- A window under each arm of a toy quadcopter. It lets the arm's lights shine down and carries the small board they sit on.
- Datum: a flat ledge inside the arm, x outward along it from the window's middle.
- Window: a round-ended slot, 28.2 x 5.8 mm, with a ledge 0.9 mm wide round it. The lens goes in from above.
- The arm's outer surface is 5.2 mm below the ledge at the inboard end, 3.5 mm at the middle and 2.2 mm at the outboard end.
- Light board: 27 x 5.2 x 0.8 mm, lights facing down. It is free of parts at x = ±8.6 mm, more than 1.3 mm off its centre line.
- Load: the board's fraction of a gram, and crashes. Dry, 0 to 40 °C.
- Four a craft: 400,000 a year.

Clear polystyrene is cheap, bright and easily cemented, which suits a window that carries almost nothing. I mould it as a trough with 0.85 mm walls, open at the top, so the lights hang inside it and the board closes it.

The outline is 28 x 5.6 mm, 0.1 mm clear of the window all round. The face slopes 6° with the arm and stands about 0.3 mm proud at the middle, with its edge rounded 0.5 mm. A flange 20 mm long and 7.6 mm wide rests on the ledge, so the lens can't fall through; cement keeps it from lifting.

The board lies on the trough's rim, which is narrow. Four lugs at x = ±8.6 mm, each 2.2 mm long, give it broader seats and leave 2.6 mm between them for the parts.

The mould parts at the top, and the gate is on the flange, hidden inside the arm.

The model, in FreeCAD:

```python
"""Arm lens. The ledge on which it rests is at z = -5, not at 0."""

import math
import FreeCAD as App
import Part
from FreeCAD import Vector

DRAFT = 1
LIGHT_WALL = 0.85  # of the lens
LENS_LONG = 28
LENS_WIDE = 5.6
LENS_SEAT = -5
LENS_FACE, LENS_SLOPE = -8.8, 6
LENS_LUG_X, LENS_LUG_LONG, LENS_LUG_IN = 8.6, 2.2, 1.3  # four lugs carry the light board


def slab(x0, x1, y0, y1, z0, z1, draft=DRAFT):
    """A block of that plan at z0 that narrows toward z1 by the draft; a negative draft widens it."""
    lean = abs(z1 - z0) * math.tan(math.radians(draft))
    xa, xb = sorted((x0, x1))
    ya, yb = sorted((y0, y1))
    outlines = []
    for z, less in ((z0, 0), (z1, lean)):
        outlines.append(Part.makePolygon([
            Vector(xa + less, ya + less, z),
            Vector(xb - less, ya + less, z),
            Vector(xb - less, yb - less, z),
            Vector(xa + less, yb - less, z),
            Vector(xa + less, ya + less, z),
        ]))
    return Part.makeLoft(outlines, True, True)


def lens_outline(z, grow):
    r = LENS_WIDE / 2 + grow
    x = (LENS_LONG - LENS_WIDE) / 2
    return Part.Wire([
        Part.LineSegment(Vector(-x, -r, z), Vector(x, -r, z)).toShape(),
        Part.Arc(Vector(x, -r, z), Vector(x + r, 0, z), Vector(x, r, z)).toShape(),
        Part.LineSegment(Vector(x, r, z), Vector(-x, r, z)).toShape(),
        Part.Arc(Vector(-x, r, z), Vector(-x - r, 0, z), Vector(-x, -r, z)).toShape(),
    ])


def lens_form(inset):
    """An arm lens, solid; its face follows the slope of the arm. With an inset, the trough in which the lights hang."""
    top, deep = LENS_SEAT + LIGHT_WALL, 8
    lean = deep * math.tan(math.radians(DRAFT))
    form = Part.makeLoft([lens_outline(top, -inset), lens_outline(top - deep, -inset - lean)], True, True)
    above = Part.makeBox(60, 40, 30, Vector(-30, -20, inset))
    above.rotate(Vector(0, 0, 0), Vector(0, 1, 0), -LENS_SLOPE)
    above.translate(Vector(0, 0, LENS_FACE))
    return form.common(above)


def make_arm_lens():
    trough = lens_form(LIGHT_WALL)
    for x in (LENS_LUG_X, -LENS_LUG_X):
        for s in (1, -1):
            trough = trough.cut(slab(x - LENS_LUG_LONG / 2, x + LENS_LUG_LONG / 2, s * LENS_LUG_IN, s * LENS_WIDE, LENS_SEAT + LIGHT_WALL, LENS_FACE - 2, -DRAFT))

    lens = lens_form(0)
    face = min(lens.Faces, key=lambda f: f.CenterOfMass.z)
    lens = lens.makeFillet(0.5, face.Edges)
    lens = lens.fuse(slab(-10, 10, -LENS_WIDE / 2 - 1, LENS_WIDE / 2 + 1, LENS_SEAT + LIGHT_WALL, LENS_SEAT)).removeSplitter()
    return lens.cut(trough).removeSplitter()


result = make_arm_lens()
Part.show(result)
```
